- Supports and guides the inside of a rubber track along its lower run, wherever a stair nose presses.
- Datum: the front wheel's axis in its rearmost place. The rear wheel's axis is 775 mm behind it.
- Both wheels are 93 mm in diameter and 37 mm wide, with a groove 32 mm wide and 5.5 mm deep.
- The track is 37 mm wide. Its inner teeth are 31 mm wide and 5.5 mm high and faced with nylon fabric. Its running face lies 46.5 mm below the axes.
- Seat: a flat steel back 30.6 mm below the axes, between walls 47.6 mm apart. Five M5 nuts are pressed into it at 152 mm pitch, the first 83.5 mm behind the datum.
- Load: up to 2.4 kN from one nose, with the track sliding at 0.16 m/s.
- Beside a wheel, a nose can push the track in by up to 9 mm; it must not catch on the rail's end.
- Water and grit get in. It wears and is replaced from below.
- 600 a year.

A sliding support has no gaps for a stair nose to find, so this is one strip of HDPE, 717 mm long, sawn from grooved profile and milled at its ends. It fills the 15.9 mm between seat and running face. The 32 mm groove guides the 31 mm teeth with 0.5 mm a side.

Each end is a 15° ramp down to a 1.5 mm tip. The tip lies about 9 mm above the teeth's path, so a track pushed in by a nose is lifted back on. The last part narrows to a tongue 30 mm wide that enters the wheel's groove. It ends 29 mm from the axis, and its nearest corner clears the groove's floor by 1.2 mm.

Five countersunk M5 screws at 152 mm pitch hold it. Their heads sit 1.5 mm below the groove's floor, out of the teeth's way, and come out from below once the track is off.

CAD program (build123d, mm):

```python
"""Long rail. z runs along it from the middle of its length, 387.5 behind the brief's datum; y = 0 is the face on the seat, and the groove opens downward, to -y.
AXLE_SLOT, BEND_U and LONG_RAIL are measured back from a point 9 ahead of that datum."""

import math
from build123d import *

SIDES = (1, -1)  # the strip's two ends
CLEAR = {3: 3.4, 4: 4.5, 5: 5.5, 6: 6.6, 8: 9}  # clearance holes, ISO 273
BEND_U = 784
DRIVE_S = 241
AXLE_SLOT = (-5, 9)  # 10 to tighten the track, 4 to slip it on
RAIL_W, RAIL_T, RAIL_TIP, RAIL_RAMP = 42, 15.875, 1.5, 15  # both ends are ramps of that angle
RAIL_REACH, SPROCKET_REACH = 29, 37  # from a wheel's axis to the rail's tip
TONGUE_W, TONGUE_L, TONGUE_R = 30, 7.5, 8  # the tip lies in the wheel's groove
LONG_RAIL, SHORT_RAIL = (AXLE_SLOT[1] + RAIL_REACH, BEND_U - RAIL_REACH), (RAIL_REACH, DRIVE_S - SPROCKET_REACH)
LONG_RAIL_SCREWS, SHORT_RAIL_SCREWS = ([sum(span) / 2 + k * pitch for k in places] for span, pitch, places in ((LONG_RAIL, 152, range(-2, 3)), (SHORT_RAIL, 35, (-1, 1))))
TOOTH_W = 31
TOOTH_H = 5.5
GROOVE_W, GROOVE_H = TOOTH_W + 1, TOOTH_H  # wheels and rails bear the teeth's tips and the track's margins alike


def polar(r, angle, centre=(0, 0)):
    return centre[0] + r * math.cos(math.radians(angle)), centre[1] + r * math.sin(math.radians(angle))


def heading(a, b):
    """Direction of the straight from circle a to circle b; a positive radius is passed anticlockwise."""
    return math.degrees(math.atan2(b[1] - a[1], b[0] - a[0]) + math.asin((a[2] - b[2]) / math.dist(a[:2], b[:2])))


def wraps(circles):
    """For each circle of a closed loop: itself, the heading on arrival, and the angle of wrap."""
    for before, c, after in zip([circles[-1], *circles], circles, [*circles[1:], circles[0]]):
        way, turn = heading(before, c), heading(c, after) - heading(before, c)
        yield c, way, turn % 360 if c[2] > 0 else -(-turn % 360)


def taut(*circles):
    """The face inside a string drawn tight round circles (x, y, r) and sharp corners (x, y)."""
    stops = [[polar(c[2], way - 90 + f * turn, c) for f in (0, 0.5, 1)] for c, way, turn in wraps([(*c, 0)[:3] for c in circles])]
    edges = []
    for here, ahead in zip(stops, [*stops[1:], stops[0]]):
        if math.dist(here[0], here[1]) > 1e-6:
            edges.append(Edge.make_three_point_arc(*here))
        edges.append(Edge.make_line(here[2], ahead[0]))
    return Face(Wire(edges))


RAIL_SECTION = [(-RAIL_W / 2, 0), (-RAIL_W / 2, -RAIL_T), (-GROOVE_W / 2, -RAIL_T), (-GROOVE_W / 2, GROOVE_H - RAIL_T),
                (GROOVE_W / 2, GROOVE_H - RAIL_T), (GROOVE_W / 2, -RAIL_T), (RAIL_W / 2, -RAIL_T), (RAIL_W / 2, 0)]
RAIL_SINK_D = 14.2  # the heads lie 1.5 under the teeth
RAIL_RAMP_L = (RAIL_T - RAIL_TIP) / math.tan(math.radians(RAIL_RAMP))
span = LONG_RAIL
screws = LONG_RAIL_SCREWS

half = (span[1] - span[0]) / 2
with BuildPart() as strip:
    with BuildSketch():
        Polygon(*RAIL_SECTION, align=None)
    extrude(amount=half, both=True)
    with BuildSketch(Plane.YZ):  # ramps
        add([taut((-RAIL_TIP, k * half), (-RAIL_T, k * half), (-RAIL_T, k * (half - RAIL_RAMP_L))) for k in SIDES])
    extrude(amount=RAIL_W / 2, both=True, mode=Mode.SUBTRACT)
    with BuildSketch(Plane.XZ):  # tongues
        with GridLocations(TONGUE_W + 2 * TONGUE_R, 2 * half, 2, 2):
            SlotCenterToCenter(2 * TONGUE_L, 2 * TONGUE_R, rotation=90)
    extrude(amount=RAIL_T, mode=Mode.SUBTRACT)
    with Locations(*[Plane((0, GROOVE_H - RAIL_T, u - sum(span) / 2), z_dir=(0, -1, 0)) for u in screws]):
        CounterSinkHole(CLEAR[5] / 2, RAIL_SINK_D / 2, RAIL_T, 90)

result = strip.part
```
